A toy-sized robot's head is carried by this part, which joins a mount below to a bracket above. With the origin at the part's middle and y to the rear, the mount has rivet holes at (−6, 0) and (−6, 6), and the bracket at (±12, −6) and (±12, 0). All are for 4 mm snap rivets with 4.9 mm heads, which grip two layers of 3 mm each and need 0.8 mm of recess at either end. The head weighs some 15 g and reaches about 50 mm forward; children will push on it. 5,000 a year are needed, and pupils also use the part in their own builds on the kit's 6 mm rivet grid.

The six rivets in use span 24 mm by 12 mm, and the part must also be useful elsewhere. A full grid of 7 × 3 holes at 6 mm covers both: the head can move along the grid, and the plate has no special side.

It measures 42.8 × 18.8 × 3 mm, as the rivets' grip asks. Each hole has a 5 mm recess, 0.8 mm deep, on both faces, so a rivet can enter from above or below. That leaves 1.4 mm of full grip between the recesses. Neighbouring holes have 2 mm of plastic between them, but their recesses only 1 mm, so the section modulus across a row of seven holes is 12.8 mm³. The head's weight, 0.15 N at 50 mm at most, bends that to 0.6 MPa, which is harmless. A push of 10 N on the head's front end would bend it to 39 MPa if the mount gave no support, about where ABS yields. A child's push is therefore not yet shown to be safe: load the front end of the head on the first mouldings, up and down, before the plate is released.

ABS gives a little as the rivets snap in. The shape is the same from both sides and has no undercuts, so a simple two-part mould makes it. The corners have a 3 mm radius for small hands.

The model, in build123d:

```python
"""Head plate."""

from build123d import *

FRAME_T = 3
RIVET_GRID, RIVET_HOLE, RIVET_SEAT, RIVET_SEAT_H = 6, 4, 5, 0.8


def rect(x0, x1, y0, y1, r=0):
    with BuildSketch() as sketch:
        with Locations(((x0 + x1) / 2, (y0 + y1) / 2)):
            RectangleRounded(abs(x1 - x0), abs(y1 - y0), r) if r else Rectangle(abs(x1 - x0), abs(y1 - y0))
    return sketch.sketch


def discs(points, d):
    with BuildSketch() as sketch:
        with Locations(*points):
            Circle(d / 2)
    return sketch.sketch


def prism(sketch, z0, z1, draft=0, on=Plane.XY):
    """The sketch, true to size at z0 above the plane, drawn out to z1 and narrowing by the draft."""
    solids = [Solid.extrude(face, (0, 0, abs(z1 - z0))) for face in sketch.faces()]
    if draft:
        solids = [s.draft([f for f in s.faces() if abs(f.normal_at().Z) < 0.5], Plane.XY, draft) for s in solids]
    return Part() + ([(s if z1 > z0 else s.mirror(Plane.XY)).moved(on.location * Pos(0, 0, z0)) for s in solids])


def pad(sketch, z0, z1, draft=0, on=Plane.XY):
    add(prism(sketch, z0, z1, draft, on).solids())


def pocket(sketch, z0, z1, draft=0, on=Plane.XY):
    add(prism(sketch, z0, z1, draft, on).solids(), mode=Mode.SUBTRACT)


def grid(columns, rows, pitch, at=(0, 0)):
    return [(at[0] + (i - (columns - 1) / 2) * pitch, at[1] + (j - (rows - 1) / 2) * pitch) for i in range(columns) for j in range(rows)]


def rivet_holes(points, z0, z1, lower_seat=RIVET_SEAT_H):
    pocket(discs(points, RIVET_HOLE), z0, z1)
    pocket(discs(points, RIVET_SEAT), z1, z1 - RIVET_SEAT_H)
    if lower_seat:
        pocket(discs(points, RIVET_SEAT), z0, z0 + lower_seat)


def rivet_plate(columns, rows):
    x, y = columns * RIVET_GRID / 2, rows * RIVET_GRID / 2
    pad(rect(-x - 0.4, x + 0.4, -y - 0.4, y + 0.4, 3), 0, FRAME_T)


with BuildPart() as plate:
    rivet_plate(7, 3)
    rivet_holes(grid(7, 3, RIVET_GRID), 0, FRAME_T)

result = plate.part
```
